The printed face over an incubator's controls, pressed with gloved fingers and wiped with 70% ethanol. Datum: its centre, on the tinted film it is glued to.

- It lies in a recess of 291 x 75 mm.
- Seven switches lie beneath, at (-121, 0), (-79, 0), (32, 0), (-35, -23), (-13, -23), (32, 19) and (32, -19). Their tips stand 0.4 mm above the datum, and travel 0.25 mm at 2.5 N.
- Displays show through the tinted film: 76 x 13 mm at (-23, 0), and 38 x 19 mm at (95, 15) and (95, -14).
- Eight lamps shine through 4 mm holes in the panel behind, at (-52, 20), (-34, 20), (-16, 20), (4, 20), (67, 17), (67, -13), (-121, 17) and (-121, -16).
- Fingers must find the keys by touch, and no key may rest on its switch.
- 3,000 a year.

A switch that moves 0.25 mm needs a face that flexes, and wiping asks for one without gaps around the keys. A single PET film of 0.3 mm does both. It is 290 x 74 mm, 0.5 mm clear of the recess all round.

Each key is formed 0.6 mm proud. The switch tips rise 0.4 mm into it, so 0.2 mm stays free and no switch is held down. The raised edge is also what a finger feels. Its sides lean 55 degrees from upright, so the film is hardly stretched and a cloth passes over it.

The keys are 10 to 20 mm across. The two closest keys, 18 mm wide over switches 22 mm apart, leave 4 mm between them. The three windows are cut 1 mm larger than the displays, to take up misplacement, and the tinted film behind closes them. The lamps need no cut: the print leaves a clear spot of 4 mm over each. The keys are formed first, then the outline and windows are die-cut.

CAD program (CadQuery, mm):

```python
"""Keypad."""

import cadquery as cq

KEYPAD_W = 290
KEYPAD_H = 74
KEYPAD_T = 0.3
KEYS = [(-121, 0, 20, 13, 2), (-79, 0, 20, 13, 2), (32, 0, 16, 10, 2), (-35, -23, 18, 10, 4.9), (-13, -23, 18, 10, 4.9), (32, 19, 10, 18, 4.9), (32, -19, 10, 18, 4.9)]
KEY_H, WINDOW_PLAY = 0.6, 1
MESSAGE, MESSAGE_W, MESSAGE_H = (-23, 0), 76, 13
NUMBERS, NUMBER_W, NUMBER_H = [(95, 15), (95, -14)], 38, 19


def pierce(body, spots, shape, reach=3):
    """Cuts a shape at each spot, to reach on both sides of the XY plane."""
    return body.cut(cq.Workplane("XY").pushPoints(spots).placeSketch(shape).extrude(reach, both=True))


def oblong(w, h, r):
    return cq.Sketch().rect(w, h).vertices().fillet(r)


def key(x, y, w, h, r, z=0):
    """An embossed key that stands on height z."""
    return cq.Workplane("XY").placeSketch(oblong(w, h, r)).extrude(KEY_H, taper=55).translate((x, y, z))


part = cq.Workplane("XY").box(KEYPAD_W, KEYPAD_H, KEYPAD_T, centered=(True, True, False))
for k in KEYS:
    part = part.union(key(*k, z=KEYPAD_T)).cut(key(*k))
part = pierce(part, [MESSAGE], oblong(MESSAGE_W + WINDOW_PLAY, MESSAGE_H + WINDOW_PLAY, 0.5))
part = pierce(part, NUMBERS, oblong(NUMBER_W + WINDOW_PLAY, NUMBER_H + WINDOW_PLAY, 0.5))

result = part
```
